The barrel is the pressure wall of a 50 mm bore air cylinder and joins its two end caps, whose faces stand 244 mm apart. Measured from either end face, a 49.9 mm cap spigot with a 2 mm O-ring enters 8 mm, and four M8 screws on a 46.5 mm square reach 15 mm in; between the spigots a greased piston with lip seals and a 49.9 mm guide strip travels 200.6 mm, carrying a magnet that customers' 6 mm T-slot switches must sense from three sides. The switches slide in past the 64 mm square caps, through notches 7.2 to 14.2 mm either side of the middle of these three sides, with floors 26.5 mm from the axis; proof pressure is 15 bar, temperature -20 to +80 °C, and 12,000 barrels are needed a year.

Everything that runs the full length can come from one die, so the barrel is a 6063-T6 extrusion, sawn to 244 mm. Aluminium also lets the magnet's field through.

The section is 63 mm square, just inside the caps. Six T-slots, 5.2 mm at the mouth and 6.5 mm inside, have their floors at 26.5 mm, level with the cap notches. Four 6.8 mm corner channels are the tapping holes: they are threaded M8 for 18 mm at each end, 3 mm more than the screws reach.

Five voids save about 0.16 kg. They leave 2 mm of wall round the bore, where 15 bar gives 1.5 × 25 / 2 = 19 MPa.

The bore is honed and anodised to 50 H9. A 1 mm lead at 30° at each mouth lets the O-rings and piston seals in without cutting them.

The model, in build123d:

```python
"""Barrel."""

from functools import cache
from math import radians, tan
from build123d import *

BORE = 50
STROKE = 200
BODY_L = 106 + STROKE  # between the outer faces of the caps
PITCH = 46.5  # side of the square of screws
MOUNT_D = 8
CAP_L = 31
DRAFT = 1
RELIEF = 26.5  # from the axis to the floors of the T-slots and of the caps' notches
BARREL_L = BODY_L - 2 * CAP_L
BARREL_W, BARREL_R = 63, 9.3
HONED_D = BORE + 0.04  # 50 H9 once it is anodised
BARREL_LEAD, LEAD_ANGLE = 1, 30
SLOT_AT, SLOT_MOUTH, SLOT_W, SLOT_LIP, SLOT_R, SLOT_LIP_R = 10.8, 5.2, 6.5, 1.2, 0.8, 0.3  # T-slot for 6 mm cylinder switches
VEE_AT, VEE_W, VEE_DEPTH, VEE_R = 19, 3.5, 1.6, 0.8
CHANNEL_D, CHANNEL_THREAD = 6.8, 18
BORE_WALL, SKIN, VOID_R = 2, 1.5, 0.8  # walls of the lightening voids
VOID_FROM, VOID_TO, LAND_VOID_W = 1, 15.5, 11.5  # beside the middle of the side without T-slots, and between each pair of slots
SLOTTED = (0, 90, 180)  # degrees from +y: the sides at +y, -x and -y
CORNERS = [(i * PITCH / 2, j * PITCH / 2) for i, j in ((1, 1), (-1, 1), (-1, -1), (1, -1))]
ON_BASE = (Align.CENTER, Align.CENTER, Align.MIN)


def lean(length, angle=DRAFT):
    return length * tan(radians(angle))


def barrel_section(bore):
    """The extruded section; x points to the side without T-slots."""
    top, under_lip = BARREL_W / 2, BARREL_W / 2 - SLOT_LIP
    with BuildSketch() as slot:
        with Locations((0, RELIEF)):
            RectangleRounded(SLOT_W, under_lip - RELIEF, SLOT_R / 2, align=(Align.CENTER, Align.MIN))
            Rectangle(SLOT_MOUTH, top - RELIEF, align=(Align.CENTER, Align.MIN))
    with BuildSketch() as vee:
        Polygon((-VEE_W / 2, top), (0, top - VEE_DEPTH), (VEE_W / 2, top), align=None)
        fillet(vee.vertices().sort_by(Axis.Y)[0], VEE_R)
    with BuildSketch() as voids:
        with Locations((0, VOID_FROM), (0, -VOID_TO)):
            Rectangle(top - SKIN, VOID_TO - VOID_FROM, align=Align.MIN)
        with Locations(*[Rot(Z=a) for a in SLOTTED]):
            Rectangle(LAND_VOID_W, top - SKIN, align=(Align.CENTER, Align.MIN))
        Circle(BORE / 2 + BORE_WALL, mode=Mode.SUBTRACT)
        fillet(voids.vertices(), VOID_R)
    with BuildSketch() as section:
        RectangleRounded(BARREL_W, BARREL_W, BARREL_R)
        with Locations(*[Rot(Z=a) for a in SLOTTED]), GridLocations(2 * SLOT_AT, 0, 2, 1):
            add(slot.sketch, mode=Mode.SUBTRACT)
        lips = [v for v in section.vertices() if abs(max(abs(v.X), abs(v.Y)) - top) < 0.01 and min(abs(v.X), abs(v.Y)) < VEE_AT]
        fillet(lips, SLOT_LIP_R)
        with PolarLocations(0, 4), GridLocations(2 * VEE_AT, 0, 2, 1):
            add(vee.sketch, mode=Mode.SUBTRACT)
        add(voids.sketch, mode=Mode.SUBTRACT)
        Circle(bore / 2, mode=Mode.SUBTRACT)
        with Locations(*CORNERS):
            Circle(CHANNEL_D / 2, mode=Mode.SUBTRACT)
    return section.sketch


@cache
def make_barrel():
    with BuildPart() as barrel:
        extrude(barrel_section(HONED_D), amount=BARREL_L, dir=(0, 0, 1))
        with Locations(Plane.XY, Plane((0, 0, BARREL_L), z_dir=(0, 0, -1))):
            Cone(HONED_D / 2 + lean(BARREL_LEAD, LEAD_ANGLE), HONED_D / 2, BARREL_LEAD, align=ON_BASE, mode=Mode.SUBTRACT)
            with Locations(*CORNERS):
                Cylinder(MOUNT_D / 2, CHANNEL_THREAD, align=ON_BASE, mode=Mode.SUBTRACT)
    return barrel.part


result = make_barrel()
```
